A robot arm carrying 25 kg turns about an upright axis, and if its control fails, a steel dog on the turning column must be halted by one part standing in the fixed ductile-iron base; the blow may spoil this part, but it must then be renewable with the arm in place. The base offers an upright 26 mm bore, 72 mm deep from the deck, 162 mm from the axis; the dog's tongue sweeps over it with its lower edge 50 mm above the deck and widens from 63 mm up, and the column's skirt, 147 mm in radius, begins 61 mm above the deck. Higher up the column overhangs the bore in most positions; it leaves the way up free when turned 140° anticlockwise, seen from above, from where the arm points out over the bore. The blow brings 1,430 J from either side, in coolant mist, and 3,000 pieces are needed a year.

The part has to swallow 1,430 J, so I let it bend. A round bar of 26 mm in quenched and tempered 42CrMo4, at a flow stress of about 900 MPa, yields fully at 26³/6 × 900 = 2.64 kN m. It then takes the energy in 1,430 / 2,640 = 0.54 rad, or 31°.

It is a plain cylinder, turned, ground and blackened, 130 mm long. Of this, 70 mm sits in the bore and 60 mm stands out, which gives the tongue 10 mm to strike and stays below the place where the dog widens. The diameter is 26.04, a press fit, with 0.5 mm chamfers to start it.

Between pin and skirt 162 − 13 − 147 = 2 mm remains, so it can pass the skirt straight upward, once the column is turned to those 140°; with the arm straight ahead, the overhang is in its way. It has no thread for pulling: a bent one is sawn off and tapped on the spot.

The model, in FreeCAD:

```python
"""Stop pin, upright on the z axis; z is counted from the base's underside, so the deck is at 160."""

import FreeCAD as App
import Part
from FreeCAD import Vector

LEAD_IN = 0.5
PRESS = 0.04
DECK_TOP = 160
STOP_PIN_D = 26
STOP_PIN_TOP = 220

start = DECK_TOP - 70
pin = Part.makeCylinder((STOP_PIN_D + PRESS) / 2, STOP_PIN_TOP - start, Vector(0, 0, start))

# a lead-in on each free edge
rims = [e for e in pin.Edges if isinstance(e.Curve, Part.Circle)]
result = pin.makeChamfer(LEAD_IN, rims)
Part.show(result)
```
